At each end of a linear slide's travel the table must meet something soft. Machines also home against it.

- Seat: the flat end of a metal post, 10 mm across, with a central hole 6 mm in diameter and 7 mm deep. It ends in a step, from which a narrower cored hole, 5.1 mm at its mouth, goes on. Datum is the post's end.
- The table's flat end face arrives 3 mm from the datum. It has an opening of up to 27 mm centred 15 mm above the post's axis, so only part of it can bear.
- Other parts collide if the table goes 3.25 mm beyond first contact.
- Push: up to 750 N from the motor, held while homing. A full-speed crash is not required.
- It must stay in its hole without care, and go in by hand tool.
- Lithium grease, 5 to 40 °C.
- 10,000 a year.

A soft piece that holds itself in a plain hole suits moulded TPU, which also stands grease.

- The head is 10 mm across, as wide as the post, and 3 mm high. Even pressed quite flat it gives only 3 mm, so it is solid before the 3.25 mm are used up.
- The larger opening in the table leaves about 47 mm² of contact, so 750 N presses with 16 MPa. The head is therefore solid, with a full face toward the table.
- The shank is 6.2 mm in a 6 mm hole, with a barb of 6.5 mm near its end. A core hole from the tip lets the barb give on the way in.
- The shank is 6 mm long and stops 1 mm short of the step in the hole, so the head seats on the post.
- The mould parts under the head.

The part in build123d (millimetres):

```python
"""Bumper."""

from build123d import *

STROKE = 400
TRAVEL = STROKE + 6
BODY_L = STROKE + 130
STOP_GAP = (BODY_L - TRAVEL) / 2  # from the body's end to the table's centre at its stop
TABLE_L = 80
POST_L = 19
POST_D = 10
POST_HOLE_D = 6
POST_HOLE = 7
BUMPER_D, BUMPER_H = POST_D, STOP_GAP - TABLE_L / 2 - POST_L


def outline(corners):
    """A face from corners (u, v) or (u, v, radius), given counter-clockwise."""
    with BuildSketch() as face:
        Polygon(*[c[:2] for c in corners], align=None)
        for u, v, *radius in corners:
            if radius:
                fillet(face.vertices().sort_by_distance((u, v, 0))[0], radius[0])
    return face.sketch


def turned(half):
    """A solid of revolution about z from corners (radius, z)."""
    with BuildPart() as solid:
        with BuildSketch(Plane.XZ):
            add(outline(half))
        revolve(axis=Axis.Z)
    return solid.part


head, shank, end = BUMPER_D / 2, POST_HOLE_D / 2 + 0.1, 1 - POST_HOLE
barb = [(shank - 0.6, end), (shank + 0.15, end + 2), (shank - 0.05, end + 2.5)]

result = turned([(0, -0.5), (1.2, -0.5), (1.4, end), *barb, (shank, 0), (head, 0), (head - 0.1, BUMPER_H, 0.4), (0, BUMPER_H)])
```
